- Cushions the inner front edge of a lift column, where loads of up to 120 kg are slid past by hand.
- Datum: the column's front inner corner, at its lower end.
- Flat anodised aluminium face, free from the corner to 32.5 behind it, where a sensor begins.
- Length: from the column's lower end to the cap's underside, 1,125 up. The cap overhangs the face by 14.
- A lift plate travels past, 25 from the column's face, and must not rub.
- Sun, frost, rain and mud; knocks from crates and buckets.
- No holes in the column's face here.
- 80 a year.

A long soft part with one constant section is an extrusion: 80 pieces of 1.125 m are 90 m a year, one short run cut to length. EPDM stands sun, frost and water.

The section is a hollow box, 30 wide and 14 deep with 2 mm walls. Hollow, it can give about 10 mm before it is solid, where a solid strip would pass the knock on. The 30 mm back is flat for adhesive, since the column may not be drilled, and fits the free face with 2.5 to spare.

The depth matches the cap's overhang, so the cap covers the top end and no crate catches on it. The outer corners are rounded to 4 mm for the same reason. With the lift plate 25 mm from the column's face, the strip leaves 11: it never rubs, but that is too narrow to count as a finger gap. ISO 13854 asks for 25 mm, so 14 are missing, and the plate can drag a finger in; even with the strip squeezed solid there is only 21. A thinner strip won't do, since the bare face already needs the whole 25. So the lift plate's designer is asked to set the plate 39 mm from the column's face: 14 for the strip and 25 for the finger. That takes 14 mm from the lift's platform on this side, and the sensor behind the strip, which reads a magnet on the plate, must be taught its switching point again. The strip is fitted only with the plate at 39.

The model, in build123d:

```python
"""Edge strip.

The origin is the middle of its back, at its lower end, 16 behind the column's front inner corner.
y points away from the column's face, z up.
"""

from build123d import *

UP = (0, 0, 1)
REAR = (0, 1, 0)
RIGHT = (1, 0, 0)
GROUND_CLEARANCE = 130
END_PLATE = 15
COLUMN_TOP = 1255
COLUMN_BOTTOM = GROUND_CLEARANCE + END_PLATE
HEAD_TOP = COLUMN_TOP + END_PLATE
STRIP_WIDTH = 30
STRIP_DEPTH = 14


def across(axis, level=0):
    """The sketch plane across an axis: (y, z) for X, (x, z) for Y, (x, y) for Z."""
    return {"X": Plane.YZ.offset(level), "Y": Plane.XZ.offset(-level), "Z": Plane.XY.offset(level)}[axis]


def outline(corners, plane=Plane.XY):
    """A polygon; a third number rounds that corner."""
    with BuildSketch() as shape:
        with BuildLine():
            Polyline(*[c[:2] for c in corners], close=True)
        make_face()
        for u, v, *radius in corners:
            if radius and radius[0]:
                fillet(shape.vertices().sort_by_distance((u, v, 0))[0], radius[0])
    return shape.sketch.moved(plane.location)


def both(half):
    """The right half of an outline, and its mirror image."""
    return [*half, *[(-c[0], *c[1:]) for c in reversed(half) if c[0]]]


def prism(axis, start, end, corners, mode=Mode.ADD):
    way = {"X": RIGHT, "Y": REAR, "Z": UP}[axis]
    extrude(outline(corners, across(axis, min(start, end))), abs(end - start), dir=way, mode=mode)


STRIP_SECTION = (both([(STRIP_WIDTH / 2, 0, 0.5), (STRIP_WIDTH / 2, STRIP_DEPTH, 4)]), both([(STRIP_WIDTH / 2 - 2, 2, 1), (STRIP_WIDTH / 2 - 2, STRIP_DEPTH - 2, 2)]))
EDGE_STRIP_LENGTH = HEAD_TOP - COLUMN_BOTTOM

with BuildPart() as strip:
    prism("Z", 0, EDGE_STRIP_LENGTH, STRIP_SECTION[0])
    prism("Z", 0, EDGE_STRIP_LENGTH, STRIP_SECTION[1], Mode.SUBTRACT)

result = strip.part
```
